The rear end of a servo motor: this shield holds bearing, resolver and brake in line. Zero is the end face of the motor body, plus is rearwards.

- Body: 98 mm bore; two M4 screws on a 110 mm circle at 45 degrees; four M5 tie rods on a 92 mm square. The rods lie in open channels; their nuts and the M4 heads stand inside the cover, on bonded sealing washers that stop water from coming through the holes into the cover.
- Bearing 35 × 11 mm from -23.5 mm, free to slide, with 1.5 mm for a wave washer behind it. Radial load 0.4 kN.
- Resolver 37 × 16 mm from -8.5 mm, turned for setting. Three M3 clamps on a 48 mm circle stand at +7 mm.
- Brake 84 mm across from +15 mm, three M4 screws on a 72 mm circle, 4 Nm. The resolver's leads must get out from under it.
- Plug: one M3 screw, 51.5 mm sideways and 13 mm up.
- Cover: 128 mm square, four M5 screws on a 114 mm square.

IP54. 2,000 a year.

One casting with three round seats keeps the stack of devices short and true. It is A356, gravity die cast with the brake's ring upwards, then turned from both sides.

The base is a plate 128 mm square and 7 mm thick, at the height the resolver's clamps need. Forwards, a 97.97 mm spigot with an O-ring centres it in the body, and a tapered hub carries the bearing with 5.5 mm of wall. Only a 2.5 mm web parts the washer's space from the resolver, which has its own 37 mm bore from the rear.

Rearwards, a ring 89 mm across lifts the brake to +15 mm and centres it in a recess 2 mm deep. An 8 mm slot through one side of the ring lets the resolver's leads out. The brake's M4 holes run 12 mm down and end about 2.4 mm short of the motor's inside, so they can't leak.

The model, in FreeCAD:

```python
"""Rear shield. Z runs rearwards along the shaft, X sideways, Y up; the end face of the motor body, the brief's zero, lies at z = 240."""

import math
import FreeCAD as App
import Part
from FreeCAD import Vector

SLIP = 0.03  # play of a spigot, on the diameter
EDGE_BREAK = 0.4  # on the machined rims that a hand meets
RING_SINK, RING_GROOVE_W = 3.1, 2.7  # groove of a 2 mm O-ring, under the bore's diameter: squeezed 22%, filled 75%
PITCH = {3: 0.5, 4: 0.7, 5: 0.8, 6: 1, 10: 1, 12: 1, 16: 1.5, 25: 1.5}
CLEAR = {3: 3.4, 4: 4.5, 5: 5.5, 6: 6.6}
ROD_SPAN = 92  # four tie rods on a circle of 130
B6202 = (15, 35, 11)
REAR_X = 240
REAR_FACE = 247
REAR_HALF = 64
REAR_CORNER = 6
REAR_BORE = 98
SPIGOT_L = 7
SHIELD_SCREW_CIRCLE = 110
REAR_HUB_D, REAR_HUB_FOOT_D, REAR_HUB_X, REAR_BEARING_X, WAVE_GAP = 46, 60, 214.5, 216.5, 1.5
RESOLVER_X = 231.5
RESOLVER_D = 37
CLAMP_CIRCLE = 48
M3_THREAD = 7
M3_DRILLED = 8
BRAKE_X = 255
BRAKE_D = 84
BRAKE_CIRCLE = 72
TOWER_D, TOWER_BORE, TOWER_END, TOWER_SLOT, BRAKE_THREAD, BRAKE_DRILLED = 89, 60, 257, 8, 10.5, 12  # the ring that carries the brake
PLUG_R, PLUG_SCREW_OFF, PLUG_THREAD, PLUG_DRILLED = 51.5, 13, 4.3, 5.1
COVER_SCREW_SPAN = 114


def tan(degrees):
    return math.tan(math.radians(degrees))


def polar(radius, degrees):
    return radius * math.cos(math.radians(degrees)), radius * math.sin(math.radians(degrees))


def circle_of(diameter, count, start=0):
    return [polar(diameter / 2, start + 360 * k / count) for k in range(count)]


def square_of(span):
    return [(a * span / 2, b * span / 2) for a, b in ((1, 1), (-1, 1), (-1, -1), (1, -1))]


def turned(corners):
    """The solid turned about Z, from corners (diameter, z) or (diameter, z, radius); the last corner is sharp."""
    points = [Vector(corner[0] / 2, 0, corner[1]) for corner in corners]
    edges = []
    last = points[-1]
    for k, point in enumerate(points):
        if len(corners[k]) > 2:
            radius = corners[k][2]
            back = (points[k - 1] - point).normalize()
            ahead = (points[(k + 1) % len(points)] - point).normalize()
            half_angle = back.getAngle(ahead) / 2
            reach = radius / math.tan(half_angle)
            start, end = point + back * reach, point + ahead * reach
            middle = point + (back + ahead).normalize() * (radius / math.sin(half_angle) - radius)
            edges += [Part.makeLine(last, start), Part.Arc(start, middle, end).toShape()]
            last = end
        else:
            edges.append(Part.makeLine(last, point))
            last = point
    return Part.Face(Part.Wire(edges)).revolve(Vector(0, 0, 0), Vector(0, 0, 1), 360)


def tapped_hole(size, thread, drilled):
    """A blind tapped hole going down from z = 0."""
    core = size - PITCH[size]
    return turned([(0, 0), (size, 0), (size, -thread), (core, -thread), (core, -drilled), (0, -drilled - core / 2 * tan(20))])


def ring_groove(bore, middle):
    """An O-ring's groove in a spigot that goes into this bore."""
    start, end = middle - RING_GROOVE_W / 2, middle + RING_GROOVE_W / 2
    return turned([(bore - RING_SINK, start), (bore + 1, start), (bore + 1, end), (bore - RING_SINK, end)])


RODS = square_of(ROD_SPAN)
LEAD_IN = 0.8
SHIELD_SCREWS = circle_of(SHIELD_SCREW_CIRCLE, 2, 45)  # two at each end make the motor a closed unit before it meets the gearbox
REAR_RING_X = REAR_X - SPIGOT_L / 2
COVER_SCREWS = square_of(COVER_SCREW_SPAN)
BRAKE_SCREWS = circle_of(BRAKE_CIRCLE, 3, 60)
CLAMP_SCREWS = circle_of(CLAMP_CIRCLE, 3, 60)
PLUG_SCREW = (PLUG_R, PLUG_SCREW_OFF)
WAVE_FLOOR = REAR_BEARING_X + B6202[2] + WAVE_GAP
REAR_SPIGOT_X, REAR_SPIGOT_BORE, SHAFT_HOLE = REAR_X - SPIGOT_L, 88, 26
REAR_BEARING_BORE = [(B6202[1] + 2 * LEAD_IN, REAR_HUB_X), (B6202[1], REAR_HUB_X + LEAD_IN), (B6202[1], WAVE_FLOOR), (SHAFT_HOLE, WAVE_FLOOR)]
TOWER_INSIDE = [(BRAKE_D + 0.9, TOWER_END), (BRAKE_D + 0.1, TOWER_END - 0.4), (BRAKE_D + 0.1, BRAKE_X), (TOWER_BORE, BRAKE_X), (TOWER_BORE, REAR_FACE),
                (RESOLVER_D + 1, REAR_FACE), (RESOLVER_D, REAR_FACE - 0.5), (RESOLVER_D, RESOLVER_X), (SHAFT_HOLE, RESOLVER_X)]


def plate_outline(inset, z):
    """The rounded square of the plate at height z, moved inwards by inset."""
    half, radius, flat = REAR_HALF - inset, REAR_CORNER - inset, REAR_HALF - REAR_CORNER
    up = Vector(0, 0, 1)
    return Part.Wire([
        Part.makeLine(Vector(half, -flat, z), Vector(half, flat, z)),
        Part.makeCircle(radius, Vector(flat, flat, z), up, 0, 90),
        Part.makeLine(Vector(flat, half, z), Vector(-flat, half, z)),
        Part.makeCircle(radius, Vector(-flat, flat, z), up, 90, 180),
        Part.makeLine(Vector(-half, flat, z), Vector(-half, -flat, z)),
        Part.makeCircle(radius, Vector(-flat, -flat, z), up, 180, 270),
        Part.makeLine(Vector(-flat, -half, z), Vector(flat, -half, z)),
        Part.makeCircle(radius, Vector(flat, -flat, z), up, 270, 360),
    ])


def rear_shield_casting(stock=0):
    """Square plate, spigot ring, bearing hub and the brake's tower; stock is added where the lathe cuts."""
    front, back = REAR_X - stock, REAR_FACE + stock
    front_inset = (REAR_FACE - front) * tan(2)
    cut = EDGE_BREAK + stock  # cast, so that facing leaves the front edge broken
    along, up = polar(cut, 2)[1], polar(cut, 2)[0]
    plate = Part.makeLoft([plate_outline(front_inset + cut, front),
                           plate_outline(front_inset - along, front + up),
                           plate_outline((REAR_FACE - back) * tan(2), back)], True, True)
    spigot, lean, taper, tower = REAR_BORE - SLIP + 2 * stock, stock / 2, 0.1 * stock, TOWER_D + 2 * stock
    plate = plate.cut(Part.makeCylinder(REAR_BORE / 2 - 1, 4, Vector(0, 0, REAR_X + 0.5 - 4)))
    core = turned([(0, REAR_HUB_X - stock), (REAR_HUB_D - stock / 2, REAR_HUB_X - stock), (REAR_HUB_FOOT_D, REAR_X, 2), (REAR_SPIGOT_BORE, REAR_X, 2), (REAR_SPIGOT_BORE + 0.7 + taper, REAR_SPIGOT_X - stock),
                   (spigot, REAR_SPIGOT_X - stock), (spigot + lean, REAR_X + 1), (tower + lean, REAR_X + 1), (tower + lean, REAR_FACE + stock), (tower, TOWER_END + stock), (0, TOWER_END + stock)])
    return plate.fuse(core).removeSplitter()


shield = rear_shield_casting()

# outer rim of the plate's rear face
rim = [e for e in shield.Edges
       if abs(e.CenterOfMass.z - REAR_FACE) < 0.01 and math.hypot(e.CenterOfMass.x, e.CenterOfMass.y) > REAR_HALF - 1]
shield = shield.makeChamfer(EDGE_BREAK, rim)

# front rim of the spigot
rim = [e for e in shield.Edges if isinstance(e.Curve, Part.Circle)
       and abs(2 * e.Curve.Radius - REAR_BORE + SLIP) + abs(e.Curve.Center.z - REAR_SPIGOT_X) < 0.01]
shield = shield.makeChamfer(0.6, rim)

shield = shield.cut(ring_groove(REAR_BORE, REAR_RING_X))
shield = shield.cut(turned([(0, REAR_HUB_X), *REAR_BEARING_BORE, *TOWER_INSIDE[::-1], (0, TOWER_END)]))

# the way out for the resolver's leads
shield = shield.cut(Part.makeBox(TOWER_D, TOWER_SLOT, TOWER_END - REAR_FACE, Vector(0, -TOWER_SLOT / 2, REAR_FACE + 1)))

holes = [tapped_hole(4, BRAKE_THREAD, BRAKE_DRILLED).translated(Vector(x, y, BRAKE_X)) for x, y in BRAKE_SCREWS]
for places, d in ((RODS, CLEAR[5]), (COVER_SCREWS, 5), (SHIELD_SCREWS, CLEAR[4])):
    holes += [Part.makeCylinder(d / 2, REAR_FACE - REAR_X, Vector(x, y, REAR_X)) for x, y in places]
for places, depths in ((CLAMP_SCREWS, (M3_THREAD, M3_DRILLED)), ([PLUG_SCREW], (PLUG_THREAD, PLUG_DRILLED))):
    holes += [tapped_hole(3, *depths).translated(Vector(x, y, REAR_FACE)) for x, y in places]

result = shield.cut(holes).removeSplitter()
Part.show(result)
```
